Two circuit boards stand back to back in a buoy's electronics box, and one of them carries the motion sensor. Whatever holds them must tie them firmly to the box's floor and to its lid. We use one at each side of the boards: 3,000 a year.

Measure up from the floor and inward from the boards' side edge. The boards' back faces are 20.3 mm apart. Each has M3 clearance holes 9 mm in, at heights 15.5 and 105.5. Screws are driven from outside the boards, where no one can hold a nut behind. Another M3 screw comes up through the floor, 9 mm in, midway between the boards. At the top, 130.7 mm up, a horizontal board lies under the lid. An M3 screw, driven straight up from below, must clamp your part to it 17 mm in, also midway. Stay within the boards' side edge.

One strip of 1.5 mm aluminium 5052 can do all of this: cut flat by laser, then bent. This grade takes a bend with an inside radius of one thickness, and a bent part needs no tool of its own.

The upright web is 12 mm wide and lies flush with the boards' side edge. A foot and a head are bent in from its ends, 130.7 mm apart over their outer faces. Two pairs of flanges, 10 mm wide and 20.3 mm apart outside, meet the backs of the boards.

The foot and the flanges carry clinch nuts, five in all, because nobody can reach behind them with a spanner. The head has a plain 3.6 mm hole. The head is 21.5 mm long and the foot only 14, so a straight driver passes the foot and reaches the head's screw at 17 mm.

The model, in build123d:

```python
"""Board bracket. Its head hangs from the lid and its foot is screwed to the box's floor; its flanges carry both upright boards.

It is drawn lying on its web: X runs up from the floor, Z inward from the boards' side edge, and Y = 0 is midway between the boards.
"""

from build123d import *

DOWN = (Align.CENTER, Align.CENTER, Align.MAX)
RING_DECK = 10
BOX_H = 130
BOX_WALL = 2.2
BOX_FLOOR = RING_DECK - BOX_H + BOX_WALL
PCB_T = 1.6
CONTROL_TOP = 14.5
CONTROL_Z = CONTROL_TOP - PCB_T
UPRIGHT_Z = BOX_FLOOR + 1.5
MAIN_Y, POWER_Y = -20.9, 1  # the motherboard's back face, and the power board's outer face: its back is PCB_T nearer
BRACKET_T, BRACKET_W, BRACKET_L = 1.5, 12, CONTROL_Z - BOX_FLOOR
BRACKET_SPAN = POWER_Y - PCB_T - MAIN_Y
FLANGE_W, FLANGE_L, FLANGE_HOLE, FLANGES_AT = 10, 14, 9, (14, 104)
HEAD_L = 21.5
HEAD_HOLE = 17
CLINCH_SHANK = (4.2, 0.9)
M3_CLEAR = 3.6


def level(shape, z):
    """The edges that lie flat at this height."""
    return shape.edges().filter_by(lambda e: all(abs((e @ t).Z - z) < 1e-3 for t in (0, 0.4, 1)))


def channel(width, left, right):
    """A strip with a leg bent up at each end, about the middle of its outer face."""
    t = BRACKET_T
    with BuildSketch() as section:
        for inset, mode in ((0, Mode.ADD), (t, Mode.SUBTRACT)):
            with BuildSketch(mode=mode) as outline:
                with Locations((0, inset)):
                    Rectangle(width - 2 * inset, max(left, right), align=(Align.CENTER, Align.MIN))
                fillet(outline.vertices().group_by(Axis.Y)[0], 2 * t - inset)
        with Locations((0, left)):
            Rectangle(width, right, align=(Align.MAX, Align.MIN), mode=Mode.SUBTRACT)
    return section.sketch


FLANGES_X = [UPRIGHT_Z - BOX_FLOOR + y for y in FLANGES_AT]
BRACKET_NUTS = [  # on the inner faces of the foot and of the four flanges
    Pos(BRACKET_T, 0, FLANGE_HOLE) * Rot(0, 90, 0),
    *[Pos(x, side * (BRACKET_SPAN / 2 - BRACKET_T), FLANGE_HOLE) * Rot(side * 90, 0, 0) for x in FLANGES_X for side in (-1, 1)]]

with BuildPart() as bracket:
    with BuildSketch(Plane.XZ), Locations((BRACKET_L / 2, 0)):
        add(channel(BRACKET_L, FLANGE_L, HEAD_L))
    extrude(amount=BRACKET_W / 2, both=True)
    with BuildSketch(*[Plane.YZ.offset(x) for x in FLANGES_X]):
        add(channel(BRACKET_SPAN, FLANGE_L, FLANGE_L))
    extrude(amount=FLANGE_W / 2, both=True)
    fillet(bracket.edges(Select.NEW).filter_by(Axis.Z), BRACKET_T / 2)
    fillet((level(bracket, FLANGE_L) + level(bracket, HEAD_L)).filter_by(lambda e: e.length < 2 * BRACKET_T), BRACKET_T)
    with Locations(*BRACKET_NUTS):
        Cylinder(CLINCH_SHANK[0] / 2, BRACKET_T, align=DOWN, mode=Mode.SUBTRACT)
    with Locations(Pos(BRACKET_L, 0, HEAD_HOLE) * Rot(0, 90, 0)):
        Cylinder(M3_CLEAR / 2, BRACKET_T, align=DOWN, mode=Mode.SUBTRACT)

result = bracket.part
```
